Each of the four transistors in a 13.56 MHz power amplifier gets its supply through an inductor of its own. The inductor also rings with a capacitor, so that the transistor switches on at zero volts.

- Inductance: about 0.4 µH. The capacitor is selected on test to suit.
- Current: 3.4 A DC, plus the RF ripple that 300 V drives through it for half of each 74 ns cycle.
- Voltage: up to 770 V between its ends.
- Board: 1.6 mm thick. The two solder points lie 30 mm apart along the inductor's axis and 19 mm apart across it. Holes will be drilled to suit.
- Room: an earthed cover lies 28.9 mm above the board. The four inductors stand in a row, end to end, 44 mm apart.
- Cooling: fan air at up to 35 °C before it enters the case.
- Four per unit, so 3,200 a year.

The ripple sets the wire. With 0.41 µH it is 300 V x 37 ns / 0.41 µH = 27 A from peak to peak. At 13.56 MHz that current keeps to the outer 0.02 mm or so of the metal, so surface counts more than section. I wind the coil from 3 mm copper wire and plate it with silver. It has no core that could heat up or saturate.

There are 7.5 turns at 19 mm mean diameter and 4 mm pitch. The half turn brings the two ends out on opposite sides, 30 mm apart along the axis, where the board wants them. I expect about 0.41 µH, to be measured.

Neighbouring turns are 1 mm apart. They differ by about 770 / 7.5 = 100 V, which that air gap holds without a coating, and the fans' air can pass between them.

Straight legs hold the turns 1.9 mm above the board and come 1.5 mm through it for soldering. About 5 mm remains to the cover.

The part in CadQuery (millimetres):

```python
"""Feed coil. Its axis is Z, from the start of the turns. The legs point to -Y, and the board's upper face lies at Y = -12.9."""

import cadquery as cq

COIL_R = 9.5
COIL_LEG = 16
FEED_WIRE = 3
FEED_PITCH = 4
FEED_TURNS = 7.5
FEED_LENGTH = FEED_PITCH * FEED_TURNS
wire = FEED_WIRE
pitch = FEED_PITCH
length = FEED_LENGTH

turns = cq.Wire.makeHelix(pitch, length, COIL_R)
path = cq.Wire.assembleEdges(
    [
        cq.Edge.makeLine(cq.Vector(COIL_R, -COIL_LEG, 0), cq.Vector(COIL_R, 0, 0)),
        *turns.Edges(),
        cq.Edge.makeLine(turns.endPoint(), cq.Vector(-COIL_R, -COIL_LEG, length)),
    ]
)

coil = (
    cq.Workplane("XZ", origin=(0, -COIL_LEG, 0))
    .moveTo(COIL_R, 0)
    .circle(wire / 2)
    .sweep(path, isFrenet=True, transition="transformed")
)

result = coil
```
